The fixed foot of a palletizing robot arm carries the turning gearbox and houses the connectors. Datum: centre of the foot's underside, x forward.

- Below: eight M24 screws on an 800 mm circle, 7.5° either side of each diagonal; two locating sleeves, 35 mm, stand 14 mm proud round those at 37.5° and 217.5°.
- Above: gearbox face at height 222, with a pilot of 200 x 5 and 18 M16 threads on a 280 mm circle, open downward. Its 100 mm cable tube has a collar, 122 x 6, under the pilot.
- Behind: connector plate 560 x 170 at x = -625, centred at height 118; lid 250 x 560 centred at x = -488, height 210.
- A stop pin with an 84 mm foot slides 42 mm to each side at x = -262.
- Loads: 24 kN m tilting, 12.3 kN m about the vertical. In a crash the stop pin bends at 150 kN, and until then it loads the foot with up to 39 kN m about the vertical.
- Hosed down: the connector room stays dry, the cable space may drain.
- 500 a year.

The shape is a hollow box with a neck, a bay and many bosses, and 500 a year pay for a pattern, so I cast it in sand. Ductile iron takes the shocks of the stop pin. A crash puts 39 / (8 x 0.4) = 12 kN across each foot screw, which a tightened M24 holds by friction.

The gearbox threads open downward, so its screws must come from inside. An opening of 380 mm in the floor gives access to their 280 mm circle. The neck's flange is 42 mm thick there. Tilting pulls the worst screw with 2 x 24 / (18 x 0.14) = 19 kN, which an M16 carries easily.

The body's side walls are about 20 mm. The foot screws bear on faces 93 mm up, so they are long and keep their tension when the joint settles. Only the foot pads touch the ground; the floor between them is 15 mm higher.

A cast wall with one 64 mm opening parts the dry connector room from the draining cable space. Pads, neck, pilot and screw faces are milled; the faces under the lid and the connector plate stay as cast.

The model, in build123d:

```python
"""Base."""

import math
from collections import namedtuple
from build123d import *

DRAFT = 1.5
STOCK = 3  # left on a casting wherever it is machined
LEAD = 1  # lead-in chamfer of seats and shafts
PITCH = {3: 0.5, 4: 0.7, 5: 0.8, 6: 1, 8: 1.25, 10: 1.5, 12: 1.75, 14: 2, 16: 2, 20: 2.5, 24: 3}
CLEAR = {3: 3.4, 4: 4.5, 5: 5.5, 6: 6.6, 8: 9, 10: 11, 12: 13.5, 14: 15.5, 16: 17.5, 20: 22, 24: 26}
X, Y, Z = Vector(1, 0, 0), Vector(0, 1, 0), Vector(0, 0, 1)
Spot = namedtuple("Spot", "name at up d hole high", defaults=(0, STOCK))  # a faced ring, from the open hole out to d
Seat = namedtuple("Seat", "name at up d deep hole lead", defaults=(0, LEAD))  # a bore, opened from a cored hole
Spigot = namedtuple("Spigot", "name at up d deep rim")  # a round boss, cleared out to the diameter rim
Flat = namedtuple("Flat", "name start end up wide high")  # a straight cut with round ends
Groove = namedtuple("Groove", "name at up d wide deep")  # for an O-ring, in a face
Back = namedtuple("Back", "name at up d hole")  # a ring faced from behind, through its hole; here "up" points to the spindle
Holes = namedtuple("Holes", "name points up d deep tap thread pitch sink ream", defaults=(0, 0, 0, 0, False))


def tapped(name, points, up, size, thread, through=False, pitch=0):
    pitch = pitch or PITCH[size]
    thread += 2 * pitch * through
    return Holes(name, points, up, round(size - pitch + 0.01, 1), thread + math.ceil(3 * pitch), size, thread, pitch)


def polar(r, angle, z=0):
    return Vector(r * math.cos(math.radians(angle)), r * math.sin(math.radians(angle)), z)


def circle(r, count, z=0, start=0):
    return [polar(r, start + 360 * k / count, z) for k in range(count)]


def grid(xs, ys, z=0):
    return [Vector(x, y, z) for x in xs for y in ys]


def on(at, up=Z, x=None):
    return Location(Plane(at, x_dir=x, z_dir=up))


def belt(circles, inset=0):
    """The outline drawn anticlockwise round circles (x, y, r); a negative r is an inside corner."""
    rounds = [(Vector(x, y), r - inset) for x, y, r in circles]
    normals = []
    for (a, ra), (b, rb) in zip(rounds, rounds[1:] + rounds[:1]):
        normals.append(math.degrees(math.atan2(b.Y - a.Y, b.X - a.X) - math.acos((ra - rb) / (b - a).length)))
    edges = []
    for k, (centre, r) in enumerate(rounds):
        first, last = normals[k - 1], normals[k]
        sweep = (last - first) % 360 - 360 * (r < 0)
        if r:
            edges.append(Edge.make_three_point_arc(*(centre + polar(r, first + sweep * f) for f in (0, 0.5, 1))))
        onward, r_onward = rounds[(k + 1) % len(rounds)]
        edges.append(Edge.make_line(centre + polar(r, last), onward + polar(r_onward, last)))
    return Face(Wire(edges))


def oblong(x0, x1, y0, y1, r):
    return [(x1 - r, y1 - r, r), (x0 + r, y1 - r, r), (x0 + r, y0 + r, r), (x1 - r, y0 + r, r)]


def slab(circles, z0, z1, edge=0, back=0, inset=0, draft=DRAFT):
    """A belt's outline, or one circle, drawn from z0 to z1 with draft; edge and back round its far and near rims."""
    with BuildPart() as part:
        with BuildSketch(Plane.XY.offset(z0)):
            if len(circles) == 1:
                with Locations(circles[0][:2]):
                    Circle(circles[0][2] - inset)
            else:
                add(belt(circles, inset))
        extrude(amount=abs(z1 - z0), taper=draft)
        if edge:
            fillet(part.faces().sort_by(Axis.Z)[-1].edges(), edge)
        if back:
            fillet(part.faces().sort_by(Axis.Z)[0].edges(), back)
        if z1 < z0:
            mirror(about=Plane.XY.offset(z0), mode=Mode.REPLACE)
    return part.part


def spun(points, rounded=0):
    """The outline (r, z) turned about z."""
    with BuildPart() as part:
        with BuildSketch(Plane.XZ) as outline:
            with BuildLine():
                Polyline(*points, close=True)
            make_face()
            if rounded:
                fillet([v for v in outline.vertices() if v.X > 0], rounded)
        revolve(axis=Axis.Z)
    return part.part


def tube(bore, d, z0, z1):
    return spun([(bore / 2, z0), (d / 2, z0), (d / 2, z1), (bore / 2, z1)])


def blend(casting, shape, r, where=bool):
    """Adds a shape to the casting that is being built, with a fillet where the two meet."""
    add(shape)
    if seams := casting.edges(Select.NEW).filter_by(where):
        fillet(seams, r)


def removed(cut):
    """The metal that one feature takes away."""
    if isinstance(cut, Holes):
        r, mouth = cut.d / 2, (cut.tap or cut.d) / 2
        top = [(cut.sink / 2, 1), (cut.sink / 2, 0), (mouth, mouth - cut.sink / 2)] if cut.sink else [(mouth, 1)]
        thread = [(mouth, -cut.thread), (r, -cut.thread)] if cut.tap else []
        hole = spun([(0, 1), *top, *thread, (r, -cut.deep), (0, -cut.deep - 0.6 * r)])
        return [on(point, cut.up) * hole for point in cut.points]
    if isinstance(cut, Flat):
        run = Vector(cut.end) - Vector(cut.start)
        return [on(cut.start, cut.up, run) * slab([(0, 0, cut.wide / 2), (run.length, 0, cut.wide / 2)], 0, cut.high + 1, draft=0)]
    r = cut.d / 2
    if isinstance(cut, Spot):
        shape = tube(0, cut.d, 0, cut.high + 1)
    elif isinstance(cut, Back):
        shape = tube(0, cut.d, -STOCK - 1, 0)
    elif isinstance(cut, Groove):
        shape = tube(cut.d - cut.wide, cut.d + cut.wide, -cut.deep, 1)
    elif isinstance(cut, Spigot):
        shape = spun([(r - LEAD, 0), (r, -LEAD), (r, -cut.deep), (cut.rim / 2, -cut.deep), (cut.rim / 2, 0)])
    else:
        shape = spun([(0, 0), *([(r + cut.lead, 0)] if cut.lead else []), (r, -cut.lead), (r, -cut.deep), (0, -cut.deep)])
    return [on(cut.at, cut.up) * shape]


def machine(cuts):
    """Takes the features out of the part that is being built; those that lie apart go together."""
    rounds = []
    for shapes in map(removed, cuts):
        rooms = [shape.bounding_box(optimal=False).add(1) for shape in shapes]
        turn = max((k + 1 for k, taken in enumerate(rounds) if any(a.overlaps(b) for a in rooms for _, b in taken)), default=0)
        rounds += [[]] * (turn == len(rounds))
        rounds[turn] += zip(shapes, rooms)
    for taken in rounds:
        add([shape for shape, _ in taken], mode=Mode.SUBTRACT, clean=False)


GAUGE = 12  # with an axis at zero a gauge pin passes through two reamed holes, and the resolver is set there
BRACKET_PITCH = 36  # the two screws of a cable bracket
NECK_TOP = 222
NECK_UNDER = 180
WAIST_PILOT = 200
TUBE_BORE = 100
TUBE_COLLAR = 122
WAIST_BOLT_R = 140
WAIST_BOLTS = 18
STOP_R, STOP_FLOOR, STOP_FOOT, STOP_PLAY = 262, 140, 84, 42  # the stop pin slides aside, so that axis 1 reaches 180 both ways


def bracket_holes(at, across):
    return [Vector(at) + across * (side * BRACKET_PITCH / 2) for side in (-1, 1)]


def gauge_hole(at, up, deep, d=GAUGE):
    return Holes("zero gauge", [Vector(at)], up, d, deep, ream=True)


SOLE, BASE_FLOOR, BASE_WALL, BOLT_FACE, BAY_TOP = 15, 33, 20, 93, 210
BAY_FRONT, BAY_REAR, BAY_HALF, FIN_TOP, FIN_FOOT = -350, -625, 335, -728, -650
BASE_PLAN = [(-390, 0, 800), (245, 235, 130), (-305, 305, 60), (-305, -305, 60), (245, -235, 130)]
BASE_DOME = [(0, 0), (520, 0), (520, 96), (405, 102), (330, 138), (230, 152), (0, 152)]
BASE_NECK = [(0, 120), (232, 120), (226, 176), (192, 190), (186, NECK_TOP + STOCK), (0, NECK_TOP + STOCK)]
FOOT_R, FOOT_SPREAD, FOOT_HOLE, SLEEVE_D, SLEEVE_SEAT = 400, 7.5, 30, 35, 16  # M24 in pairs on a circle of 800
CORNERS = (45, 135, 225, 315)
FOOT_PAIRS = [[polar(FOOT_R, corner + side * FOOT_SPREAD) for side in (-1, 1)] for corner in CORNERS]
FOOT_HOLES = [point for pair in FOOT_PAIRS for point in pair]
SLEEVES = [FOOT_HOLES[0], FOOT_HOLES[4]]
LID_X, LID_SIZE, LID_RIM = -488, (250, 560), 26
LID_SCREWS = grid((-113, 113), (-268, -90, 90, 268))
PANEL_Z = 118
PANEL_WINDOW = (500, 120)
PANEL_SCREWS = grid((-268, 0, 268), (-74, 74))
HATCH_D, HATCH_SCREWS = 380, circle(205, 6)
BOARD_SCREWS = grid((-48, 48), (-58, 58))
BRAKE_BOARD_SCREWS = grid((-28, 28), (-38, 38))
BOARD_AT, BRAKE_BOARD_AT, BATTERY_AT = Vector(-465, -175, BASE_FLOOR), Vector(-460, 195, BASE_FLOOR), Vector(-560, -175, BASE_FLOOR)
BATTERY_SCREWS = grid((0,), (-45, 45))
BAY_BRACKET = Vector(-420, 0, BASE_FLOOR)
LOOP_CLIP = Vector(0, -205, BASE_FLOOR + 4)  # on a boss; it holds the fixed end of the harness's loop
TUNNEL_TOP = 185
KEEPER_SCREWS = grid((-38, 38), (-87, 87))
WAIST_GAUGE, DOME_BOSSES = Vector(335, 0, 140), grid((-35,), (-280, 280), 151) + grid((293,), (-91, 91), 148)
LIFTING_EAR = Vector(-394, 0, 201)
HOIST_RING, HOIST_FACE, HOIST_SEAT = LIFTING_EAR - Z * 11, BAY_HALF - 7, 52  # for swivel hoist rings M20 with 32 of thread, 2.5 t in any direction
BULKHEAD_AT, BULKHEAD_SIZE, BULKHEAD_WAY = Vector(-378, -26, 85), (120, 88), 64  # a wall shuts the bay off from the cable tunnel
BULKHEAD_FACE, BULKHEAD_SCREWS, TUNNEL_REAR = Plane(BULKHEAD_AT, x_dir=-Y, z_dir=-X), grid((-48, 48), (-20, 20)), -345
EARTH_AT = Vector(-545, 105, BASE_FLOOR)
BASE_CUTS = [
    *(Flat("foot pad", a, b, -Z, 110, STOCK) for a, b in FOOT_PAIRS),
    *(Seat("guide sleeve seat", at, -Z, SLEEVE_D, SLEEVE_SEAT, FOOT_HOLE) for at in SLEEVES),
    Spot("face under the gearbox screws", (0, 0, NECK_UNDER), -Z, 316, TUBE_BORE),
    Spot("neck", (0, 0, NECK_TOP), Z, 380, TUBE_BORE),
    Seat("gearbox pilot", (0, 0, NECK_TOP), Z, WAIST_PILOT, 6, TUBE_BORE),
    Seat("cable tube's collar", (0, 0, NECK_TOP - 6), Z, TUBE_COLLAR + 1, 5.2, TUBE_BORE),
    Flat("calibration face", WAIST_GAUGE - X * 30, WAIST_GAUGE, Z, 64, 2 * STOCK),
    gauge_hole(WAIST_GAUGE, Z, 16),
    tapped("accessory bosses", DOME_BOSSES, Z, 10, 12),
    *(cut for side in (1, -1) for cut in (
        Spot("hoist ring seat", HOIST_RING + Y * side * HOIST_FACE, Y * side, HOIST_SEAT, 0, STOCK + 1),
        tapped("hoist ring", [HOIST_RING + Y * side * HOIST_FACE], Y * side, 20, 36),
        tapped("accessory holes", grid((-455, -385), (side * (BAY_HALF - 1.5),), 80), Y * side, 8, 11))),
    *(Flat("washer face", a + Z * BOLT_FACE, b + Z * BOLT_FACE, Z, 52, 30) for a, b in FOOT_PAIRS),
    Holes("gearbox screws", circle(WAIST_BOLT_R, WAIST_BOLTS, NECK_TOP), Z, CLEAR[16], 44),
    tapped("bottom plate", [p + Z * SOLE for p in HATCH_SCREWS], -Z, 6, 18, True),
    tapped("loop clip", [Vector(LOOP_CLIP.X, LOOP_CLIP.Y, SOLE)], -Z, 6, LOOP_CLIP.Z - SOLE, True),
    tapped("stop pin keeper", [p + (-STOP_R, 0, TUNNEL_TOP) for p in KEEPER_SCREWS], Z, 16, 28),
    tapped("lid", [p + (LID_X, 0, BAY_TOP) for p in LID_SCREWS], Z, 6, 14),
    tapped("connector plate", [Vector(BAY_REAR, p.X, PANEL_Z + p.Y) for p in PANEL_SCREWS], -X, 6, 15),
    tapped("bulkhead plate", [BULKHEAD_FACE.from_local_coords(p) for p in BULKHEAD_SCREWS], -X, 6, 14),
    tapped("boards and battery", [at + p for at, points in ((BOARD_AT, BOARD_SCREWS), (BRAKE_BOARD_AT, BRAKE_BOARD_SCREWS), (BATTERY_AT, BATTERY_SCREWS)) for p in points], Z, 4, 10),
    tapped("bracket and earth", [EARTH_AT, *bracket_holes(BAY_BRACKET, Y)], Z, 6, 11),
]


def base_skin():
    with BuildPart() as skin:
        add(slab(BASE_PLAN, SOLE, 170))
        add(Rot(0, 0, 180) * spun(BASE_DOME, 30), mode=Mode.INTERSECT)
        fillet([e for e in skin.edges() if e.bounding_box().min.Z > 90 and any(e in f.edges() for f in skin.faces() if f.bounding_box().min.Z < 20)], 10)
        blend(skin, spun(BASE_NECK, 3), 16)
        blend(skin, slab(oblong(FIN_TOP - 30, BAY_FRONT, -BAY_HALF, BAY_HALF, 20), SOLE, BAY_TOP, 8), 10)  # connector bay
        add(slab(oblong(FIN_TOP - 80, BAY_REAR, 26 - BAY_HALF, BAY_HALF - 26, 15), 0, 300, draft=0), mode=Mode.SUBTRACT)
        for side in (-1, 1):  # the side walls stand above the lid, and run on as guards for the plugs
            rim = side * (BAY_HALF - 16)
            add(slab([(FIN_TOP - 20, rim, 13), (BAY_FRONT - 16, rim, 13)], SOLE, BAY_TOP + 12, 5, draft=1))
            add(on(LIFTING_EAR + Y * rim, Y) * tube(0, 60, -15, 15) & slab(oblong(-430, -330, rim - 10.5, rim + 10.5, 2), BAY_TOP - 6, 240))
        with BuildSketch(Plane.XZ):
            Polygon((FIN_FOOT, SOLE - 1), (FIN_TOP, BAY_TOP + 13), (-900, BAY_TOP + 13), (-900, SOLE - 1), align=None)
        extrude(amount=400, both=True, mode=Mode.SUBTRACT)
        blend(skin, slab(oblong(BAY_FRONT - 30, -180, -110, 110, 25), 60, TUNNEL_TOP, 12), 3)  # cable tunnel, with the stop pin's pocket
        blend(skin, slab(oblong(215, 360, -50, 50, 10), 60, WAIST_GAUGE.Z + STOCK, 5), 6)  # pad for the zero gauge
        add([slab([(p.X, p.Y, 14)], p.Z - 20, p.Z, 2, draft=8) for p in DOME_BOSSES])
        for a, b in FOOT_PAIRS:
            add(slab([(a.X, a.Y, 42), (b.X, b.Y, 42)], SOLE, -STOCK))
    return skin.part


def base_cores():
    with BuildPart() as core:
        add(slab(BASE_PLAN, BASE_FLOOR, 170, back=8, inset=BASE_WALL))
        add(Pos(0, 0, -BASE_WALL - 4) * Rot(0, 0, 180) * spun(BASE_DOME, 30), mode=Mode.INTERSECT)
        for at in FOOT_HOLES:
            out = at * 1.12
            add(slab([(at.X, at.Y, 36), (out.X, out.Y, 20)], 0, 170, draft=0), mode=Mode.SUBTRACT)
        for a, b in FOOT_PAIRS:
            add(slab([(a.X, a.Y, 46), (b.X, b.Y, 46)], 170, BOLT_FACE - BASE_WALL), mode=Mode.SUBTRACT)
        add(slab([(LOOP_CLIP.X, LOOP_CLIP.Y, 12)], BASE_FLOOR - 1, LOOP_CLIP.Z, 2, draft=15), mode=Mode.SUBTRACT)
        add(slab(oblong(BAY_REAR + 22, BAY_FRONT - 18, 24 - BAY_HALF, BAY_HALF - 24, 20), BASE_FLOOR, BAY_TOP - 22, 8, 8))
        for side in (1, -1):  # bosses behind the hoist rings
            add(Pos(HOIST_RING + Y * side * (HOIST_FACE - 30)) * slab(oblong(-24, 44, -30, 30, 10), 10, -24, 6), mode=Mode.SUBTRACT)
        add(BULKHEAD_FACE * slab(oblong(-BULKHEAD_SIZE[0] / 2, BULKHEAD_SIZE[0] / 2, -BULKHEAD_AT.Z, BULKHEAD_SIZE[1] / 2, 8), -20, 0, inset=-4), mode=Mode.SUBTRACT)
        add(BULKHEAD_FACE * tube(0, BULKHEAD_WAY, -60, 10))
        add(slab(oblong(TUNNEL_REAR, -150, -90, 90, 20), BASE_FLOOR, 122, 12))
        add(spun([(0, -50), (HATCH_D / 2 - 2, -50), (HATCH_D / 2, SOLE), (HATCH_D / 2 - 3, 132), (166, 150), (164, NECK_UNDER - STOCK), (TUBE_BORE / 2 + 14, NECK_UNDER - STOCK),
                  (TUBE_BORE / 2, NECK_UNDER + 20), (TUBE_BORE / 2, 290), (0, 290)]))
        add(slab(oblong(LID_X - LID_SIZE[0] / 2, LID_X + LID_SIZE[0] / 2, -LID_SIZE[1] / 2, LID_SIZE[1] / 2, 40), 180, 270, inset=LID_RIM, draft=0))
        add(on((BAY_REAR, 0, PANEL_Z), -X, -Y) * slab(oblong(*(side * size / 2 for size in PANEL_WINDOW for side in (-1, 1)), 15), -40, 1, draft=0))
    pocket = slab([(x - STOP_R, y, STOP_FOOT / 2 + 1.5) for x, y in ((0, -STOP_PLAY), (0, STOP_PLAY), (-44, 0))], STOP_FLOOR, 240, draft=0)  # a bent pin comes out at the rear
    return [core.part, pocket, *(Pos(at) * tube(0, FOOT_HOLE, -30, 150) for at in FOOT_HOLES)]


with BuildPart() as base:
    add(base_skin())
    add(base_cores(), mode=Mode.SUBTRACT)
    machine(BASE_CUTS)

result = base.part
```
